Copper contact jaws in a 100 A plug-in unit grip blades 3 mm thick, and each jaw needs a separate spring that presses its two leaves together with about 40 N a side for years, in air at about 65 °C. The jaw stands on a copper bar 15 mm wide and 3 mm thick; measured up from the jaw's foot on that bar, its leaves are 18 mm wide, lean in by 8°, are split down the middle by a 1.5 mm slit from 12 mm upward, and must be pressed at about 25 mm, where the jaw is 8.7 mm across outside. The spring goes on sideways over the bar's free end once jaw and bar are welded and plated, insulating walls leave it 20.4 mm across at the bar, and 130,000 are needed a year.

The force has to last in warm air, so the spring is a strip of hard 301 stainless, 1.2 x 8 mm, cut and bent in a progressive die and multi-slide. It passes under the bar and up both sides, with 17 mm inside for the 15 mm bar. Its root bends stop against the bar's edges, so it cannot ride up toward the jaw's mouth.

- **Width:** 8 mm bridges the slit and bears 3.25 mm on each finger.
- **Stress:** 40 N x 30 mm / 1.92 mm³ = 625 MPa at the foot, which needs hard strip. Hard strip dislikes tight bends, so the roots and necks have a 4.8 mm inner radius, four thicknesses.
- **Travel:** the shape is close to the fitted one, with 8.4 mm between the necks. Free, each leg stands 5.5° further in, about 3 mm at the neck, so 0.1 mm of wear costs only some 3% of the force.
- **Foot:** it is kinked up 6° each side of its middle. This last bend sets the legs.
- **Tips:** they flare out, so rounded necks touch the plating, not cut ends.

The part in FreeCAD (millimetres):

```python
"""Jaw spring, drawn about as fitted. Z = 0 is the underside of its foot, 6.7 mm below the jaw's foot; the bar runs along X."""

import math

import FreeCAD as App
import Part
from FreeCAD import Vector

t = 1.2
width = 8
outside = 19.4
r = 4.8
lean = 10
gap = 8.4  # between the necks; 40 N a side here gives about 22 N where each leaf meets the blade
land = 0
tip = 2.5
keel = 6
NECK_R = 3.2
FLARE = 30


def sind(angle):
    return math.sin(math.radians(angle))


def cosd(angle):
    return math.cos(math.radians(angle))


def half_foot():
    return outside / 2 - r - t


def leg():
    """The legs are just so long that they close to the gap."""
    neck_r = max(NECK_R, r)
    return (half_foot() + (r + t + neck_r) * cosd(lean) - neck_r - t - gap / 2) / sind(lean)


def folds():
    """From the middle of the foot to a tip: each bend's angle and inner radius, and the straight after it."""
    neck_r = max(NECK_R, r)
    neck = [(-lean, neck_r, land), (-FLARE, neck_r, tip)] if land else [(-lean - FLARE, neck_r, tip)]
    return [(keel, r, half_foot() / cosd(keel)), (90 + lean - keel, r, leg()), *neck]


def along(way):
    return Vector(0, cosd(way), sind(way))


sides = []
starts = [Vector(-width / 2, 0, depth) for depth in (0, t)]
ends = []
for depth, end in zip((0, t), starts):
    way = 0
    side = []
    for angle, inner_r, length in folds():
        if angle:
            # a negative radius puts the centre on the right
            radius = inner_r + t - depth if angle > 0 else -(inner_r + depth)
            centre = end + along(way + 90) * radius
            middle = centre - along(way + angle / 2 + 90) * radius
            way += angle
            last = centre - along(way + 90) * radius
            side.append(Part.Arc(end, middle, last).toShape())
            end = last
        last = end + along(way) * length
        side.append(Part.LineSegment(end, last).toShape())
        end = last
    sides.append(side)
    ends.append(end)

outer, inner = sides
tip_edge = Part.LineSegment(*ends).toShape()
middle_edge = Part.LineSegment(*starts).toShape()

profile = Part.Face(Part.Wire([*outer, tip_edge, *reversed(inner), middle_edge]))
half = profile.extrude(Vector(width, 0, 0))
strip = half.fuse(half.mirror(Vector(0, 0, 0), Vector(0, 1, 0))).removeSplitter()

result = strip
Part.show(result)
```
